Inside a microscope's focus knob, two small gear clusters run freely, one above the other, on a post beside the main shaft. Design that post. Heights are in mm from the gear side of the brass carrier that holds it.

- Carrier: 5 thick, with a reamed 4 mm hole. An acetal friction washer rubs on its far side and partly covers the hole.
- First cluster: steel, 3 mm bore, from height 3.4 to 16.2.
- Second cluster: 3 mm bore, from 16.25 to 21. It goes on last, and both must be removable.
- Knob's end wall: at 23.5.

The clusters turn at different speeds, by hand, in grease. If someone forces the knob at an end stop, the first cluster's teeth push sideways on the post with 118 N, centred at height 6. The post has no support at its outer end. Output is 1,000 microscopes a year, with one post in each.

The post is a short cantilever, so its thickness near the carrier matters most. I press a 4.03 mm seat into the carrier and let that diameter continue to height 3.35, just under the first cluster, where it also serves as the shoulder. From there the journal is 2.97 mm.

At the shoulder, 118 N acts 2.7 mm away: 118 × 2.7 / (π × 2.97³ / 32) = 124 MPa. If the thin journal began at the carrier, the lever would be 6 mm and the stress 275 MPa, too near yield. At the carrier the thick seat bears 110 MPa.

The seat's inner end stays 0.5 mm inside the carrier, so it can't scrape the friction washer. At height 21.2 a 2.3 mm groove takes an E-clip, which keeps both clusters on with 0.3 mm of total end play and comes off for service. The tip ends at 23, 0.5 mm short of the knob's wall.

Drawn stainless 303 bar is turned to all these diameters.

The part in CadQuery (millimetres):

```python
"""Gear post. The carrier's gear side, height 0 in the brief, is at z = 70."""

import cadquery as cq

STAGE_PITCH = 2.4
SLEEVE_END = 73.5
GEARS_AT = 81.8
CARRIER_AT = 65
OUTPUT_AT = SLEEVE_END + 0.05

start = CARRIER_AT + 0.5
shoulder = OUTPUT_AT - 0.2
end = GEARS_AT + 3 * STAGE_PITCH + 2.2
edge = 0.2

result = (
    cq.Workplane("XY", origin=(0, 0, start))
    .circle(4.03 / 2)
    .extrude(shoulder - start)
    .edges("%CIRCLE")
    .chamfer(edge)
    .faces(">Z")
    .workplane()
    .circle(2.97 / 2)
    .extrude(end - shoulder)
    # retaining groove and the head above it
    .faces(">Z")
    .workplane()
    .circle(2.3 / 2)
    .extrude(0.65)
    .faces(">Z")
    .workplane()
    .circle(2.97 / 2)
    .extrude(1.8 - 0.65)
    .faces(">Z")
    .edges()
    .chamfer(edge)
)
```
